Please design the left wing, with two missiles hanging under it, for a 250 g toy helicopter. Children will lift the toy by the wing's tip, so it sees 2.5 N there, and it must not come off again once fitted.

Datum in mm: x from the nose, y out from the middle, z from the floor. The body offers a flat seat at y 24.95, in the shape of the root section: x 80.7 to 126, about z 33 to 50. In it opens a socket, x 94.6 to 114.4 and z 39.4 to 45.6. The socket is a straight tube that ends inside the body at y 14.1, with free space behind. The wing is pushed in from outside, by hand.

The tip may reach y 80, and nothing may hang below z 20. Used indoors. We build 200,000 toys a year.

Lifting by the tip puts 2.5 × 46 = 115 N·mm on the root, which is little. Fitting is the harder part, so the wing holds itself. Two arms, 1.3 mm thick, run into the socket and catch behind its end with 0.8 mm barbs. Over 11 mm of length they bend 0.7 mm going in, a strain of about 1.1%, which ABS bears once without whitening. A hollow tongue between them fills the socket's height and carries the bending.

The wing is injection moulded, parted on its chord and stepped down to the missiles' axes. It spans from the seat to y 71 and tapers from about 45 mm to 26. From below it is cored to a 1.5 mm skin, and the missiles and their pylons are cored too, to limit sink marks on the top. The pylons' cores end 1.5 mm below the top and follow its curve: flat ends would leave up to 3.4 mm of skin over their backs, but only about 0.5 mm over the front edge of the inboard one. The pylons' walls are 2 to 3 mm thick where they meet the skin, and may still show as sink marks. The missiles are 9 and 6.2 mm thick, the larger one inboard, and as their cores open them below, the lowest point is z 27.

The model, in FreeCAD:

```python
"""Left wing, built toward negative y. The tables below give y outward from the middle, as the brief does."""

import math
import FreeCAD as App
import Part
from FreeCAD import Vector

WALL = 1.5
DRAFT = 1  # degrees
GROOVE, GROOVE_DEPTH = 0.5, 0.3  # panel lines
WING_Z = 42.5
WING = ((24.5, 80.7, 126, 50.8, 32.8), (35, 82.8, 122.8, 49.6, 35.6), (46, 84.6, 120, 48.1, 38), (58, 86.4, 117, 46.9, 39.2), (70, 88.2, 114, 45.9, 39.8))
WING_ROOT_Y, WING_TIP_Y = 25.1, 71
MISSILES = ((39, 31, 4.5, 68.2, 96), (59, 37, 3.1, 78.4, 101))  # y, z, radius, nose x, and the back of the pylon
WING_LINES = (((93, 24), (96.4, 43), (99.6, 61.4), (110, 61.4)), ((99.6, 61.4), (100.4, 72)), ((111.4, 58), (109, 72)), ((96.4, 43), (82, 45.6)))
CLIP_X, CLIP_T, CLIP_HALF, CLIP_BARB, CLIP_CATCH_Y = (96, 113), 1.3, 3, 0.8, 14


def outline(corners, z):
    """A closed wire at height z through corners (u, v) or (u, v, radius)."""
    marks = []
    for k, corner in enumerate(corners):
        at = Vector(corner[0], corner[1], z)
        if len(corner) == 2:
            marks.append((at,))
            continue
        back, on = ((Vector(*corners[i % len(corners)][:2], z) - at).normalize() for i in (k - 1, k + 1))
        half = back.getAngle(on) / 2
        run = corner[2] / math.tan(half)
        middle = (back + on).normalize() * (corner[2] * (1 / math.sin(half) - 1))
        marks.append((at + back * run, at + middle, at + on * run))
    edges = []
    for mark, after in zip(marks, marks[1:] + marks[:1]):
        if len(mark) == 3:
            edges.append(Part.Arc(*mark).toShape())
        edges.append(Part.LineSegment(mark[-1], after[0]).toShape())
    return Part.Wire(edges)


def inset(corners, gaps):
    """The corners with each edge moved inward by its gap (one number for all)."""
    count = len(corners)
    gaps = gaps if isinstance(gaps, (list, tuple)) else [gaps] * count
    at = [Vector(*corner[:2]) for corner in corners]
    sense = math.copysign(1, sum(a.cross(b).z for a, b in zip(at, at[1:] + at[:1])))
    inward = [Vector(0, 0, sense).cross(b - a).normalize() for a, b in zip(at, at[1:] + at[:1])]
    moved = []
    for k, corner in enumerate(corners):
        m, n, g, h = inward[k - 1], inward[k], gaps[k - 1], gaps[k]
        turn = m.cross(n).z
        point = (corner[0] + (g * n.y - h * m.y) / turn, corner[1] + (h * m.x - g * n.x) / turn)
        moved.append(point + tuple(max(r - math.copysign(1, turn * sense) * min(g, h), 0.4) for r in corner[2:]))
    return moved


def oblong(u0, u1, v0, v1, *radius):
    return [(u0, v0, *radius), (u0, v1, *radius), (u1, v1, *radius), (u1, v0, *radius)]


def prism(corners, start, end, draft=0):
    """The outline at height start, drawn up to end; it narrows by the draft."""
    if not draft:
        return Part.Face(outline(corners, start)).extrude(Vector(0, 0, end - start))
    small = inset(corners, abs(end - start) * math.tan(math.radians(draft)))
    return Part.makeLoft([outline(corners, start), outline(small, end)], True, True)


def stroke(a, b, width=GROOVE):
    """The outline of a straight line of that width."""
    along = (Vector(*b) - Vector(*a)).normalize() * (width / 2)
    return [(p[0] + s * along.x - t * along.y, p[1] + s * along.y + t * along.x) for p, s, t in ((a, -0.5, 1), (b, 0.5, 1), (b, 0.5, -1), (a, -0.5, -1))]


def strokes(lines):
    return [stroke(a, b) for line in lines for a, b in zip(line, line[1:])]


def bezier(points):
    curve = Part.BezierCurve()
    curve.setPoles(points)
    return curve.toShape()


def aerofoil(y, front, back, top, bottom):
    shape = ((0, 0), (0.01, 0.75), (0.2, 1.2), (0.5, 1.15), (0.8, 0.75), (0.99, 0.4), (1, 0))
    return Part.Wire([bezier([Vector(front + u * (back - front), -y, WING_Z + v * (z - WING_Z)) for u, v in shape]) for z in (top, bottom)])


def wing_row(y):
    """The wing's row at y, between the two nearest."""
    a, b = next((a, b) for a, b in zip(WING, WING[1:]) if y <= b[0])
    return [u + (v - u) * (y - a[0]) / (b[0] - a[0]) for u, v in zip(a, b)]


def pylon_plan(y, radius, back):
    """Its front follows the wing's leading edge."""
    inner, outer = y - radius - 0.1, y + radius + 0.1
    return ((wing_row(inner)[1] - 0.2, -inner), (back, -inner, 1.5), (back, -outer, 1.5), (wing_row(outer)[1] - 0.2, -outer))


def pylon(y, z, radius, back, top, rake=8):
    lean = (top - z) * math.tan(math.radians(DRAFT))
    low = pylon_plan(y, radius, back)
    return Part.makeLoft([outline(low, z), outline(inset(low, [-lean, -rake * lean, -lean, lean]), top)], True, True)


def missile(y, z, radius, nose_x, back):
    full = nose_x + 2.7 * radius
    nose = ((nose_x, 0), (nose_x, 0.45 * radius), (nose_x + 1.3 * radius, radius), (full - 2, radius))
    body = ((full - 2, radius), (full - 1.6, radius - 0.3), (full - 1.2, radius), (full - 0.8, radius), (full - 0.4, radius - 0.3), (full, radius), (back - 3, radius), (back - 0.5, 0.6 * radius), (back - 0.3, 0), (nose_x, 0))
    nose, body = ([Vector(u, v - y, z) for u, v in points] for points in (nose, body))
    profile = Part.Wire([bezier(nose)] + Part.makePolygon(body).Edges)
    return Part.Face(profile).revolve(Vector(0, -y, z), Vector(1, 0, 0), 360)


def wing_clips():
    """Two barbed arms and the tongue between them."""
    tip, root, low, high = -CLIP_CATCH_Y + 2.6, -WING_ROOT_Y - 0.8, WING_Z - CLIP_HALF, WING_Z + CLIP_HALF
    arms = [prism(((x, root), (x, tip), (x + way * 0.9, tip), (x + way * (CLIP_T + CLIP_BARB), -CLIP_CATCH_Y + 0.5), (x + way * (CLIP_T + CLIP_BARB), -CLIP_CATCH_Y), (x + way * CLIP_T, -CLIP_CATCH_Y), (x + way * CLIP_T, root)), low, high)
            for x, way in zip(CLIP_X, (-1, 1))]
    tongue = oblong(CLIP_X[0] + 2.5, CLIP_X[1] - 2.5, root, -CLIP_CATCH_Y - 1, 0.8)
    return arms + [prism(tongue, low, high).cut(prism(inset(tongue, 1.5), low - 1, high - 1.5, DRAFT))]


form = Part.makeLoft([aerofoil(*r) for r in WING], True, False, False, 8)
top, bottom = WING[-1][3:]
hollow = [(wing_row(y)[1] + 3, -y) for y in (WING_ROOT_Y + 1.6, WING[-1][0] - 1.5)] + [(wing_row(y)[2] - 3.2, -y) for y in (WING[-1][0] - 1.5, WING_ROOT_Y + 1.6)]

lowered = form.translated(Vector(0, 0, -WALL))
pockets = prism(hollow, 30, 52, DRAFT).common(lowered)
pockets = pockets.cut([pylon(y, z - radius - 2, radius, back, 53, 3) for y, z, radius, _, back in MISSILES])
for y, z, radius, nose_x, back in MISSILES:
    core = oblong(wing_row(y + radius)[1] + 1.8, back - 1.5, -y - radius + 1.4, -y + radius - 1.4, 1)
    skin = prism(inset(core, -0.5), WING_Z, 55).cut(lowered)  # and all above it
    pockets = pockets.fuse(prism(core, z - radius - 1, 52, DRAFT).cut(skin))  # the pylon's core follows the wing's top
    pockets = pockets.fuse(prism(oblong(nose_x + 1.1 * radius, back - 5, -y - 0.45 * radius, -y + 0.45 * radius, 1), z - radius - 1, z + 0.35 * radius, DRAFT))

lines = [prism([(u, -v) for u, v in line], WING_Z + 0.8, 55) for line in strokes(WING_LINES)]
grooves = lines[0].multiFuse(lines[1:]).removeSplitter()
wing = form.cut(grooves.cut(form.translated(Vector(0, 0, -GROOVE_DEPTH))))
wing = wing.fuse(Part.makeLoft([aerofoil(*WING[-1]), aerofoil(WING_TIP_Y, WING[-1][1] + 1, WING[-1][2] - 1, top - 0.7, bottom + 0.7)], True, True))
wing = wing.cut([prism(oblong(x - GROOVE / 2, x + GROOVE / 2, -WING_TIP_Y - 1, -WING_TIP_Y + GROOVE_DEPTH), 30, 55) for x, _ in (WING_LINES[1][1], WING_LINES[2][1])])
root = [Vector(70, u, WING_Z + v) for u, v in ((-WING_ROOT_Y, 0), (-WING_ROOT_Y - 0.2, 12), (-20, 12), (-20, -12), (-WING_ROOT_Y - 0.2, -12))]
wing = wing.cut(Part.Face(Part.makePolygon(root + root[:1])).extrude(Vector(65, 0, 0)))
for y, z, radius, nose_x, back in MISSILES:
    wing = wing.fuse([pylon(y, z, radius, back, WING_Z + 0.4), missile(y, z, radius, nose_x, back)])
wing = wing.cut(pockets)
wing = wing.fuse(wing_clips()).removeSplitter()

result = wing
Part.show(result)
```
